The arm of a swinging operator's console turns on an upright spindle. This part ties the two together and limits the swing.

- Datum: the spindle's axis, on the part's underside; y to the rear with the console straight.
- The spindle is 20 mm thick with a 28 mm head that rests on the part from above.
- The arm is a steel channel, 132 mm wide outside with 3 mm walls, open below. It runs from y = -336 to 62 mm and stands on the part.
- Below lies a plastic friction disc, 40 mm across, pressed with 1 kN.
- A fixed screw head, 10 mm across, stands 42 mm to the left of the axis and rises 3 mm above the datum.
- The console must swing from 40° clockwise to 10° anticlockwise, seen from above.
- Tilting moment: 130 N m.
- 60 a year.

The whole tilting moment passes from the arm's sides to the spindle through this plate. Its weakest line runs through the spindle's hole and the stop slot, where about 110 mm of the 140 mm width remain. At 8 mm thick (W = 1170 mm³) that gives 111 MPa, under half of S235's yield.

The stop costs no extra piece. A slot curved at 42 mm radius spans 50° between its end centres, and the fixed screw head runs in it. It is 10.4 mm wide for the 10 mm head.

The plate is 140 x 130 mm, so it stands 4 mm out on each side of the arm for the weld. The spindle's hole is 20.2 mm, and its head is welded on. Laser cutting makes the outline, hole and slot in one go; tumbling then takes off the sharp edges.

The part in FreeCAD (millimetres):

```python
"""Pivot plate. Here z = 0 is its top; the brief's datum, the underside, lies at z = -8."""

import math

import FreeCAD as App
import Part
from FreeCAD import Vector

CONSOLE_TURN = -40
SWIVEL = (0, 50)
STOP_R = 42
SPINDLE_D = 20
ARM_W = 132
PIVOT_PLATE_L, PIVOT_PLATE_T = 130, 8
CAP_HEAD = {3: (5.5, 2.5), 4: (7, 3), 5: (8.5, 4), 6: (10, 5), 8: (13, 6)}  # ISO 4762: diameter, key


def polar(r, angle):
    a = math.radians(angle)
    return Vector(r * math.cos(a), r * math.sin(a), 0)


def arc_slot(r, start, end, width):
    """The face of a round-ended slot along an arc about the origin."""
    w = width / 2
    middle = (start + end) / 2
    outer = Part.Arc(polar(r + w, start), polar(r + w, middle), polar(r + w, end))
    end_cap = Part.Arc(polar(r + w, end), polar(r, end) + polar(w, end + 90), polar(r - w, end))
    inner = Part.Arc(polar(r - w, end), polar(r - w, middle), polar(r - w, start))
    start_cap = Part.Arc(polar(r - w, start), polar(r, start) + polar(w, start - 90), polar(r + w, start))
    return Part.Face(Part.Wire([c.toShape() for c in (outer, end_cap, inner, start_cap)]))


# closes the arm from below; the stop screw's head runs in its slot
width = ARM_W + 8
part = Part.makeBox(width, PIVOT_PLATE_L, PIVOT_PLATE_T,
                    Vector(-width / 2, -10 - PIVOT_PLATE_L / 2, -PIVOT_PLATE_T))
part = part.makeFillet(4, [e for e in part.Edges if e.BoundBox.ZLength > PIVOT_PLATE_T / 2])

spindle_hole = Part.makeCylinder((SPINDLE_D + 0.2) / 2, PIVOT_PLATE_T, Vector(0, 0, -PIVOT_PLATE_T))
slot = arc_slot(STOP_R, 180 - CONSOLE_TURN - SWIVEL[1], 180 - CONSOLE_TURN - SWIVEL[0], CAP_HEAD[6][0] + 0.4)
part = part.cut(spindle_hole).cut(slot.extrude(Vector(0, 0, -PIVOT_PLATE_T)))

result = part
Part.show(result)
```
